Too many slides get broken, so this microscope's coarse focus has a stop that the user sets: a ring with a pin, locked by hand at the chosen height. Design the part that locks it. Distances run outward from the seat on the stand's left side.
- Fixed sleeve: M20 x 1 thread from 4.6 to 8.6 mm; flange, 38 mm across, up to 3 mm.
- Stop ring: 43 mm outside, inner face at 9 mm, backed by a circlip that has 0.1 mm of play in its groove.
- Coarse knob: 52 mm across, starts at 10 mm and turns.
- The stand's side rises to 1.26 mm near the sleeve.
- One finger, 10 N, locks and frees the ring within a third of a turn, from pointing forward to pointing up, give or take 10 degrees. The part must not wander off when free.
- Wiped with 70% ethanol. 3,000 a year.

A finger needs leverage here, and the knob covers everything inside 26 mm radius. So the collar has a lever out to 42 mm: 10 N at 40 mm gives 400 N mm, where the 26 mm rim would give 260.

The thread clamps the ring against its circlip, and so takes up the circlip's 0.1 mm. The threaded boss starts at 3.35 mm and stands 0.45 mm off the sleeve's flange when locked. A bought shim washer, 20 x 28 mm and about 0.2 mm thick, lies on the flange, so, backed off, the boss lands after 0.25 turn, or 90 degrees. The rim and lever start at 1.8 mm; freed, they lie at 1.65 mm, 0.39 mm over the stand.

Without the shim, even a boss from 3.3 mm would land only after 0.4 turn, or 144 degrees: 34 more than the lever's arc allows at its widest. A rim from 1.6 mm would then lie 0.04 mm off the stand. That is less than the stand's coat of paint, so it would rub.

Both threads start at set angles, or the locked lever could point anywhere. The collar's groove crosses the lever's middle line at 8 mm, which clamping moves to 8.1 mm. The sleeve's designer is asked to bring the crest of its thread in line with the upper screw hole at 8.1 mm. The two holes lie opposite each other, so the sleeve also fits half a turn round, and its designer is asked to mark the upper one.

Since 0.03 mm turns the lever by 10 degrees, the shims come in thicknesses 0.05 mm apart, and the stop ring's designer is asked for rings in the same steps. At assembly the shim is picked that lets the freed lever point forward, then the ring that brings the locked lever upright. This takes up the thread's play too, and leaves each at most 0.025 mm out, or 9 degrees. The model shows the thread as a plain 20 mm bore, with a note of where it starts.

Glass-filled PA6 is injection moulded with the thread in it. It holds a clamped thread better than ABS, which ethanol can crack under stress.

Rim, face and boss are 2.1 to 2.5 mm thick. The lever, 7 mm wide, is cored 5 mm deep from behind to walls of about the same thickness; solid, it would sink and warp.

The model, in build123d:

```python
"""Stop collar."""

from math import radians, tan
from build123d import *

RING_FACE = 9
KNOB_D = 52
COLLAR_GAP = 0.35  # from the sleeve's flange to the boss; the shim washer lies in it
RIM_BACK = 1.8  # back of rim and lever, clear of the stand when the collar is backed off


def contour(z, *steps):
    """(r, z) corners from z upward. A step is (diameter, up to z) or (diameter, tapering to, up to z)."""
    points = []
    for *d, top in steps:
        points += [(d[0] / 2, z), (d[-1] / 2, top)]
        z = top
    return list(dict.fromkeys(points))


def turned(outside, bore=None, edge=0.3):
    """Revolves an outside and a bore about z, and breaks the square outer corners."""
    outer = contour(*outside)
    ring = [Vector(p) for p in outer + contour(*(bore or (outside[0], (0, outer[-1][1]))))[::-1]]
    corners = []
    for a, b, c in zip(ring[-1:] + ring, ring, ring[1:] + ring[:1]):
        seat = b in ring[len(outer) + 1:-1]
        come, go = (b - a).normalized(), (c - b).normalized()
        size = round(min(edge, (b - a).length / 3, (c - b).length / 3), 2)
        corners += [b - come * size, b + go * size] if size and b.X and not seat and come.cross(go).Z > 0.999 else [b]
    revolve(Plane.XZ * Face(Wire.make_polygon(corners)), Axis.Z)


def drafted(plane, x, y, height, r, draft=2, mode=Mode.ADD):
    """A boss or pocket with round corners that narrows as it leaves the plane."""
    lean = abs(height) * tan(radians(draft))
    middle = plane.location * Pos(sum(x) / 2, sum(y) / 2)
    faces = []
    for z, less in ((0, 0), (height, lean)):
        with BuildSketch() as outline:
            RectangleRounded(abs(x[1] - x[0]) - 2 * less, abs(y[1] - y[0]) - 2 * less, r - less)
        faces.append(middle * Pos(0, 0, z) * outline.face())
    loft(faces, ruled=True, mode=mode)


def make_tension_ring():
    with BuildPart() as ring:
        turned((RIM_BACK, (KNOB_D + 0.6, KNOB_D + 0.3, RING_FACE)), (RIM_BACK, (48.4, 48, 6.5), (22, RING_FACE)), 0)
        turned((3 + COLLAR_GAP, (24.6, 25, RING_FACE)), (3 + COLLAR_GAP, (20, RING_FACE)), 0)
    return ring.part


with BuildPart() as collar:
    add(make_tension_ring())  # its M20 x 1 thread is drawn as a plain bore; the groove crosses the lever's middle line at z = 8
    drafted(Plane.XY.offset(RIM_BACK), (25, 42), (-3.5, 3.5), RING_FACE - RIM_BACK, 1, 1)
    drafted(Plane.XY.offset(RIM_BACK), (27, 40), (-1.4, 1.4), 5, 1, 2, Mode.SUBTRACT)

result = collar.part
```
